This part closes the top of an outrunner motor's spinning ring and carries the propeller: 265 N of lift, 12 N m, 3,900 rpm. Heights are from the ring's top face. The steel ring is 107 mm inside and 112 outside, has 0.3 mm chamfers on its edges, and is bonded on; the magnets inside it end 2.2 mm below its top face. At the centre, a 12 mm shaft is pressed in; the underside of its 17.95 mm head is at 9.5 mm and its top at 16, where it must still centre the propeller hub. The upper bearing's inner ring, 17.1 mm across, ends at 0 and needs a stop. Still parts beneath are a 36 mm post, up to 0, and windings from 58 to 90 mm in diameter, up to 2. The hub is held by four M4 screws on a 30 mm circle. Hot air must get out of the motor, which works in spray and dust. Make 1,800 a year.

The part spins, so it should run true and be light: 6061-T6, turned from a slug, with the inside, vents and holes milled.

A 2 mm deep spigot of 106.96 mm centres the ring. Torque puts 12 N m / 53.5 mm = 224 N on the 403 mm² of bond between its chamfer and the ring's, about 0.6 MPa. The roof is 2.5 mm thick and thickens to a 40 mm boss in the middle, which gives the M4 screws 8 mm of thread. Below it a 16 mm nose reaches down to the bearing's inner ring and clears its seal and outer ring. The boss stays 4 mm above the fixed post.

The shaft's head sits in a 19 mm recess, whose floor passes the lift to the shaft. The top face is at 12 mm, so the head stands 4 mm into the hub. Twelve windows, 4 mm high, open the side wall, and rotation throws the warm air out through them.

The part in CadQuery (millimetres):

```python
"""Bell cap. The ring's top face, from which the brief measures heights, is at z = 86."""

import cadquery as cq

MOTOR_D = 112
BEARING_BORE = 12
YOKE_ID = 107
CAP_Z, CAP_TOP, CAP_SPIGOT, CAP_ROOM_D, CAP_BOSS, CAP_ROOF, CAP_NOSE_D = 86, 98, 2, 103, (40, 90), 95.5, 16
CAP_VENTS, CAP_VENT_Z, CAP_VENT_H, CAP_VENT_D, CAP_VENT_R = 12, 90.5, 4, 20, 59
PROP_PCD = 30
PROP_SCREW_D, PROP_SCREW_DEPTH = 4, 10
HUB_BORE = 18


def lathe(profile):
    """The solid of a closed (diameter, length) profile."""
    return cq.Workplane("XZ").polyline([(d / 2, s) for d, s in profile]).close().revolve(360, (0, 0, 0), (0, 1, 0))


CAP_OUTSIDE = [(YOKE_ID - 1, CAP_Z - CAP_SPIGOT), (YOKE_ID - 0.04, CAP_Z - CAP_SPIGOT + 0.5), (YOKE_ID - 0.04, CAP_Z), (MOTOR_D, CAP_Z), (MOTOR_D, CAP_TOP - 1.5), (MOTOR_D - 3, CAP_TOP)]
CAP_BORE = BEARING_BORE - 0.03
CAP_INSIDE = [(CAP_BORE, CAP_Z), (CAP_BORE, CAP_ROOF - 0.7), (CAP_BORE + 1.4, CAP_ROOF), (HUB_BORE + 1, CAP_ROOF), (HUB_BORE + 1, CAP_TOP)]
# from the bearing nose, over the screw boss, out to the spigot
CAP_UNDERSIDE = [
    (CAP_NOSE_D, CAP_Z),
    (CAP_NOSE_D, CAP_BOSS[1]),
    (CAP_BOSS[0], CAP_BOSS[1]),
    (CAP_BOSS[0], CAP_ROOF),
    (CAP_ROOM_D, CAP_ROOF),
    (CAP_ROOM_D, CAP_Z - CAP_SPIGOT),
]

cap = lathe(CAP_OUTSIDE + CAP_INSIDE[::-1] + CAP_UNDERSIDE)

vents = (
    cq.Workplane("XY", origin=(0, 0, CAP_VENT_Z))
    .polarArray(CAP_VENT_R, 0, 360, CAP_VENTS)
    .circle(CAP_VENT_D / 2)
    .extrude(CAP_VENT_H)
)

prop_screws = (
    cq.Workplane("XY", origin=(0, 0, CAP_TOP))
    .polarArray(PROP_PCD / 2, 45, 360, 4)
    .circle(PROP_SCREW_D / 2)
    .extrude(-PROP_SCREW_DEPTH)
)

result = cap.cut(vents).cut(prop_screws)
```
